Design the rear wall of a cabinet that keeps a circuit board apart from the dusty wheel bay of an indoor truck. Sizes are in mm: x outward from the frame web's outer face, z up from the base plate's top.

1. It closes the space from the web (x = 0), whose top is at z = 237, to a removable lid, whose inner face is at x = 135.
2. Below, it meets the base plate, and from x = 56 outward a sill whose top is at z = 12.
3. Above is a removable deck, with its underside at z = 278. It comes off to the rear, and ahead of the wall screw ends hang up to 3.5 below it.
4. Web, plate and sill are mild steel, painted after assembly.
5. The 1.5 mm lid is held by two M4 × 6 screws along x, 17 behind the wall's rear face, at z = 170 and 255.
6. Cables pass through an oval grommet for a 90 × 26 opening, centred at x = 67, z = 244.
7. A gearbox moves behind the wall and comes as near as 45; a moving arm passes at x = 140.
8. It carries no load but the lid.

One per truck, 100 a year.

The lower edge meets fixed steel, and so does the inner one up to the web's top; the upper edge must leave the deck free, and the outer edge must hold a lid that comes off. So this is one sheet of S235, laser cut, bent once and welded to web, base plate and sill.

The lower edge has a 12 mm step, placed 0.5 mm short of the sill's inner edge, so that the wall drops over it. The top stops 0.5 mm under the deck. The screw ends under the deck would catch on it by 3 mm, and a socket further forward hangs 8 mm down, so the deck is first lifted by 12 mm, and then slides off.

Dust still has ways into the cabinet, which must be closed:

- The web ends 41 mm below the deck, so dust can drift over it and round the wall. A foam strip closes this gap, 10 mm thick, 52 mm high and as long as the cabinet, 122 mm. It is glued to the top 10 mm of the web's outer face, as the battery stands 1 mm from the inner one, and is slit for the battery's cable. Where the battery's clamp, 8 mm thick, lies across the web, a piece 34 mm high and 40 mm long is glued on the clamp instead, and comes off with it.
- The web has a window of 56 × 170 mm behind the board, which only the battery covers, 1 mm away. A plastic sheet of 76 × 190 mm, 1 mm thick, is glued over it on the web's outer face.
- The grommet is an open ring, 86 × 22 mm inside, and so is the one in the cabinet's front wall. Foam is packed round the cables in both.

The foam and the sheet are no part of this wall, whose flat front face meets the strip's end. They are asked of the frame's designer in these sizes, and go in after painting, the sheet before the circuit board. Without them, the wall alone doesn't keep the dust out.

At the outer edge a flange turns to the rear, with its outer face at x = 135, where the lid lies. It reaches 26 mm behind the wall's face. The screws are 17 mm back, so 9 mm of flange remain beyond their centres, and the gearbox stays 19 mm away at its nearest.

The sheet is 4 mm thick for the sake of the threads: M4 gets one diameter, or 5.7 turns, without nuts behind the flange, in the wheel bay. The inner bend radius is also 4 mm. The oval for the grommet is cut in the flat.

The model, in CadQuery:

```python
"""Board wall, at the rear of the circuit board's cabinet. Its face z = 0 looks to the rear. The web's outer face is at x = -150, with outward along -x, and the base plate's top is at y = 50, with up along y."""

import math

import cadquery as cq

UP = (0, 0, 1)
SHEET = 2
WEB = 4
PLATE = 5
HEAVY = 12
DECK_Z = 330
UNDER_DECK = DECK_Z - SHEET
BASE_Z = 45
FLOOR_Z = BASE_Z + PLATE
SEAM = 0.5
WALL_TOP = UNDER_DECK - SEAM
WEB_X = 148
WEB_OUT = WEB_X + WEB / 2
SILL_X = (206, 288)
SILL_TOP = FLOOR_Z + HEAVY
TRUNK_AT, TRUNK_SIZE = (217, 294), (90, 26)
BOARD_WALL_Y, LID_X, LID_FLANGE = -20, 285, (26, 33)  # the board's cabinet; flanges of its wall and its lid
LID_SIDE_SCREWS = [(BOARD_WALL_Y + 17, z) for z in (220, 305)]


def flange(start, end, t, height):
    """A flange bent up at a radius of t along the edge start to end of a sheet whose upper face is z = 0 and which lies to the left."""
    along = cq.Vector(*end) - cq.Vector(*start)
    plane = cq.Plane(origin=cq.Vector(*end), xDir=along.cross(cq.Vector(*UP)), normal=along * -1)
    s = math.sqrt(0.5)
    return (
        cq.Workplane(plane)
        .moveTo(0, -t)
        .threePointArc((2 * t * s, t - 2 * t * s), (2 * t, t))
        .lineTo(2 * t, height)
        .lineTo(t, height)
        .lineTo(t, t)
        .threePointArc((t * s, t - t * s), (0, 0))
        .close()
        .extrude(along.Length)
    )


edge, step = 2 * WEB - LID_X, SEAM - SILL_X[0]
wall = (
    cq.Workplane("XY")
    .polyline([(-WEB_OUT, FLOOR_Z), (-WEB_OUT, WALL_TOP), (edge, WALL_TOP), (edge, SILL_TOP), (step, SILL_TOP), (step, FLOOR_Z)])
    .close()
    .moveTo(-TRUNK_AT[0], TRUNK_AT[1])
    .slot2D(*TRUNK_SIZE)
    .extrude(-WEB)
)
screw_holes = (
    cq.Workplane("YZ", origin=(WEB - LID_X, 0, 0))
    .pushPoints([(z, y - BOARD_WALL_Y) for y, z in LID_SIDE_SCREWS])
    .circle(4 / 2)
    .extrude(-WEB)
)

result = wall.union(flange((edge, WALL_TOP), (edge, SILL_TOP), WEB, LID_FLANGE[0])).cut(screw_holes)
```
